- Carries a belt pulley's torque to a hollow reducer in a robot's elbow, round a fixed cable sleeve of 34 mm.
- Datum: the end face of the reducer's input shaft, z toward the pulley.
- Reducer shaft: 54 mm outside, 36 mm bore, six M4 threads on a 45 mm circle, 7.5 mm deep.
- Ball bearing, 60 mm bore, from z 105 to 115. It needs a shoulder on the reducer's side; a loose spacer holds its other side.
- Pulley, 60 mm bore, from z 124 to 143, with one M4 set screw at z 127.
- The housing's hole beside the bearing is 72 mm.
- Torque 2.0 N m, at most 4.4; 2,750 rpm.
- Clean and dry inside. 120 a year.

At 4.4 N m the tube is stressed by less than 1 MPa, so stiffness and true running matter, not strength. I turn it from thick 6061 tube, 148 mm long finished.

A skirt 3 mm deep fits over the reducer's 54 mm shaft and centres it. Behind it stands a flange 6.5 mm thick with six clear holes and the same 36 mm bore, which leaves 1 mm round the sleeve. Beyond the flange the bore opens to 53 mm, because the M4 heads on their 45 mm circle reach out to 52. They are driven from the far end.

Outside, the body is 63 mm, and at z 105 it steps down to the 60 mm journal. That is the bearing's shoulder. Bearing, spacer and pulley slide on from one end. The journal is 0.01 mm over size to grip the inner ring. A milled flat, 0.5 mm deep, takes the set screw, so its burr can't jam the pulley.

The part in OpenSCAD (millimetres):

```openscad
// Drive tube. z = 0 lies on the J4 reducer's input; the pulley sits at the far end.

$fn = 192;
eps = 0.01;

CLEAR_M4 = 4.5;
BEARING_FIT = 0.01; // added to every journal: k5
LEAD_IN = 0.8;
PILOT = 3; // depth of a centring recess

FLAT = 0.5;
WAVE_32_BORE = 36;
WAVE_32_TAIL = [54, -41];
WAVE_32_IN_PCD = 45;
PULLEY_HUB = 6.5;
TUBE_BACK = 52;
J4_SEAT = 208;
J4_BEARING_BORE = 60;
J4_BEARING_WIDTH = 10;
J4_PULLEY_X = 43;
DRIVE_TUBE_OD = 63;
DRIVE_TUBE_BORE = 53;
DRIVE_TUBE_FLANGE = 6.5;
DRIVE_TUBE_BACK = 22;
J4_INPUT_X = J4_SEAT + WAVE_32_TAIL[1];

DRIVE_TUBE_LENGTH = J4_INPUT_X - DRIVE_TUBE_BACK;
DRIVE_TUBE_SHOULDER = J4_INPUT_X - TUBE_BACK - J4_BEARING_WIDTH;
DRIVE_TUBE_FLAT = J4_INPUT_X - J4_PULLEY_X + PULLEY_HUB / 2;

r = (J4_BEARING_BORE + BEARING_FIT) / 2;
pilot = WAVE_32_TAIL[0] / 2;

// Children on a bolt circle
module ring(pcd, count) {
    for (k = [0 : count - 1])
        rotate([0, 0, k * 360 / count])
            translate([pcd / 2, 0, 0])
                children();
}

module block(x0, x1, y0, y1, z0, z1) {
    translate([x0, y0, z0])
        cube([x1 - x0, y1 - y0, z1 - z0]);
}

module tube() {
    difference() {
        rotate_extrude()
            polygon([
                [pilot, -PILOT],
                [DRIVE_TUBE_OD / 2, -PILOT],
                [DRIVE_TUBE_OD / 2, DRIVE_TUBE_SHOULDER],
                [r, DRIVE_TUBE_SHOULDER],
                [r, DRIVE_TUBE_LENGTH - LEAD_IN],
                [r - LEAD_IN, DRIVE_TUBE_LENGTH],
                [DRIVE_TUBE_BORE / 2, DRIVE_TUBE_LENGTH],
                [DRIVE_TUBE_BORE / 2, DRIVE_TUBE_FLANGE],
                [WAVE_32_BORE / 2, DRIVE_TUBE_FLANGE],
                [WAVE_32_BORE / 2, 0],
                [pilot, 0]
            ]);

        ring(WAVE_32_IN_PCD, 6)
            translate([0, 0, -eps])
                cylinder(d = CLEAR_M4, h = DRIVE_TUBE_FLANGE + 2 * eps);

        block(J4_BEARING_BORE / 2 - FLAT, 40, -10, 10, DRIVE_TUBE_FLAT - 3, DRIVE_TUBE_FLAT + 3);
    }
}

tube();
```
